Please design the shaft of a flat 750 W wheel motor with a planetary reducer on its nose. 400 a year. Positions run along the axis from the motor-side face of the front bearing, plus toward the gears.

- Front bearing 20 × 42 × 12: 0 to 12. Grease seal 20 × 35 × 7: 14 to 21.
- Three planet wheels, 46 teeth, module 1, profile shift −0.3, on a 30.5 radius: 32 to 44. The shaft drives them directly. A wall stands at 45.
- Magnet ring, bore 51: −32 to −5, glued.
- Rear bearing 12 × 28 × 8: −52 to −44.
- Brake hub, bore 11, with a 4 mm parallel key: −77 to −59.
- Encoder disc, bore 8: −106 to −96. A cover stands at −111.

Torque is 2.4 N m, 6.7 at peak, at up to 3,000 rpm. The front bearing and seal go on from the gear end.

One piece serves seven neighbours in line, so I turn it from 42CrMo4, 153 mm long. The sun gear is cut on its end, which saves a joint in a very small diameter.

A 30.5 radius with 46-tooth wheels leaves 15 teeth for the sun. So few would be undercut, and a shift of +0.3 prevents that and matches the wheels' −0.3. The tips measure 17.6, so the 20 mm bearing and seal pass over them. The bearing's seat is 20.01. A seal's track of the same size could be scored as the bearing is pressed along it, so the track is ground to 19.95, from 13 to 21, and the bearing passes it with 0.05 to spare. Its edge has only a 0.5 chamfer, too little for the seal's lip, so the seal goes on over a thin sleeve. That is drawn off over the teeth before the shaft goes in between the planet wheels, which leave no room for it.

The hob needs somewhere to run out. A neck of 12.5, below the 13.1 root, lies between seal and teeth. It is 11 long, which suits a hob of 32 mm; one of 50 would cut 1.6 mm into the seal's track. The neck is the thinnest part that carries the full torque: 6.7 N m gives 17 MPa.

From the magnets' 51 mm seat the shaft steps down to 12, 11 and 8 toward the encoder, so everything there slides on from behind. A 54 mm collar locates the magnet ring. The teeth and the seal's track are hardened, and the seats are ground in one holding to run true.

CAD program (build123d, mm):

```python
"""Rotor shaft."""

import math
from functools import cache
from build123d import *

HUB_MODULE = 1
SUN_TEETH = 15
SUN_SHIFT = 0.3
HUB_BACKLASH = 0.08
SUN_AT = 250
SUN_W = 12
PLANET_SEAT = 10
STACK = 23
ROTOR_BORE = 51
STATOR_AT = 188
SHIELD_AT = 159
SHAFT_AT = 109
FRONT_BEARING, REAR_BEARING, SHAFT_SEAL = (20, 42, 12), (12, 28, 8), (20, 35, 7)
FRONT_BEARING_AT, REAR_BEARING_AT, SEAL_AT, BRAKE_KEY_AT = 218, 166, 232, 149
BRAKE_L = 36.3
BRAKE_SEAT = 11
ROTOR_SEATS = (8, REAR_BEARING[0] + 0.01, FRONT_BEARING[0] + 0.01)
SEAL_TRACK = FRONT_BEARING[0] - 0.05  # the front bearing passes over it without scoring it
KEY_L, KEYS = 10, {PLANET_SEAT: (3, 1.8, 1.4), BRAKE_SEAT: (4, 2.5, 1.8)}  # DIN 6885 A, by shaft: width, depth in the shaft and in the hub
SIDES = (1, -1)


def polar(r, angle):
    return r * math.cos(math.radians(angle)), r * math.sin(math.radians(angle))


def half_section(outside, bore=(), start=0, edge=0.5):
    """Section of a turned piece: (diameter, up to z) for each step outside and inside, with a lead-in chamfer on every convex corner."""
    def chain(steps):
        return [(d / 2, z) for (d, top), low in zip(steps, [start, *(z for _, z in steps)]) for z in (low, top)]

    corners = chain(outside) + chain(bore or [(0, outside[-1][1])])[::-1]
    points = []
    for a, b, c in zip(corners[-1:] + corners, corners, corners[1:] + corners[:1]):
        come, go = Vector(b) - Vector(a), Vector(c) - Vector(b)
        size = min(edge, 0.4 * come.length, 0.4 * go.length)
        broken = edge and b[0] > 0 and come.cross(go).Z > 0
        points += [Vector(b) - come.normalized() * size, Vector(b) + go.normalized() * size] if broken else [Vector(b)]
    return Face(Wire.make_polygon([(p.X, 0, p.Y) for p in points]))


def sleeve(inner, outer, length, start=0, edge=0):
    return half_section([(outer, start + length)], [(inner, start + length)], start, edge)


def gear_outline(module, teeth, shift=0, backlash=0, tip=None, root=None):
    """Involute teeth of 20 degrees, one tooth on +x."""
    pitch_r, angle = module * teeth / 2, math.radians(20)
    base = pitch_r * math.cos(angle)
    tip, root = tip or pitch_r + module * (1 + shift), root or pitch_r - module * (1.25 - shift)
    thickness = module * (math.pi / 2 + 2 * shift * math.tan(angle)) - backlash

    def half(r):
        pressure = math.acos(min(base / r, 1))
        return math.degrees(thickness / (2 * pitch_r) + math.tan(angle) - angle - math.tan(pressure) + pressure)

    foot, edges = max(base, root), []
    flank = (foot, foot + 0.45 * (tip - foot), tip)
    for middle in (k * 360 / teeth for k in range(teeth)):
        for s in SIDES:
            edges.append(Edge.make_three_point_arc(*(polar(r, middle + s * half(r)) for r in flank)))
            if foot > root:
                edges.append(Edge.make_line(*(polar(r, middle + s * half(foot)) for r in (root, foot))))
        edges.append(Edge.make_three_point_arc(*(polar(tip, middle + s * half(tip)) for s in (-1, 0, 1))))
        edges.append(Edge.make_three_point_arc(*(polar(root, middle + a) for a in (half(foot), 180 / teeth, 360 / teeth - half(foot)))))
    return Face(Wire(edges))


def tooth_gaps(z, module, teeth, shift, backlash):
    """What the hob takes out of a blank, as a sketch at height z."""
    tip = module * (teeth / 2 + 1 + shift)
    return Pos(0, 0, z) * Face(Wire.make_circle(tip + 2), [gear_outline(module, teeth, shift, backlash, tip + 0.1 * module).outer_wire()])


def key_plane(d, z):
    return Plane((d / 2 - KEYS[d][1], 0, z), (0, 0, 1), (1, 0, 0))


def keyseat(d, z):
    """A closed seat for the parallel key, on +x of a shaft."""
    with BuildSketch(key_plane(d, z)) as seat:
        SlotOverall(KEY_L, KEYS[d][0])
    return seat.sketch


@cache
def make_rotor_shaft():
    """Encoder, brake, rear bearing, magnets, front bearing and seal; the sun is cut on its end.
    z = 0 is the encoder end, and the brief's datum lies at z = 109. The _AT values count from a point 218 behind that datum."""
    encoder, rear, front = ROTOR_SEATS
    stations = [(encoder, SHIELD_AT - BRAKE_L), (BRAKE_SEAT - 0.01, REAR_BEARING_AT - 1), (rear, REAR_BEARING_AT + REAR_BEARING[2]), (16, STATOR_AT - 2),
                (ROTOR_BORE - 0.04, STATOR_AT + STACK + 2), (ROTOR_BORE + 3, STATOR_AT + STACK + 4), (24, FRONT_BEARING_AT), (front, SEAL_AT - 1), (SEAL_TRACK, SEAL_AT + SHAFT_SEAL[2]),
                (HUB_MODULE * (SUN_TEETH + 2 + 2 * SUN_SHIFT), SUN_AT + SUN_W)]
    neck = SEAL_AT + SHAFT_SEAL[2] - SHAFT_AT
    with BuildPart() as shaft:
        revolve(half_section([(d, at - SHAFT_AT) for d, at in stations]), Axis.Z)
        revolve(sleeve(12.5, 20, SUN_AT - SHAFT_AT - neck, neck), Axis.Z, mode=Mode.SUBTRACT)  # run-out for the hob
        extrude(tooth_gaps(SUN_AT - SHAFT_AT, HUB_MODULE, SUN_TEETH, SUN_SHIFT, HUB_BACKLASH), SUN_W, (0, 0, 1), mode=Mode.SUBTRACT)
        extrude(keyseat(BRAKE_SEAT, BRAKE_KEY_AT - SHAFT_AT), BRAKE_SEAT / 2, mode=Mode.SUBTRACT)
    return shaft.part


result = make_rotor_shaft()
```
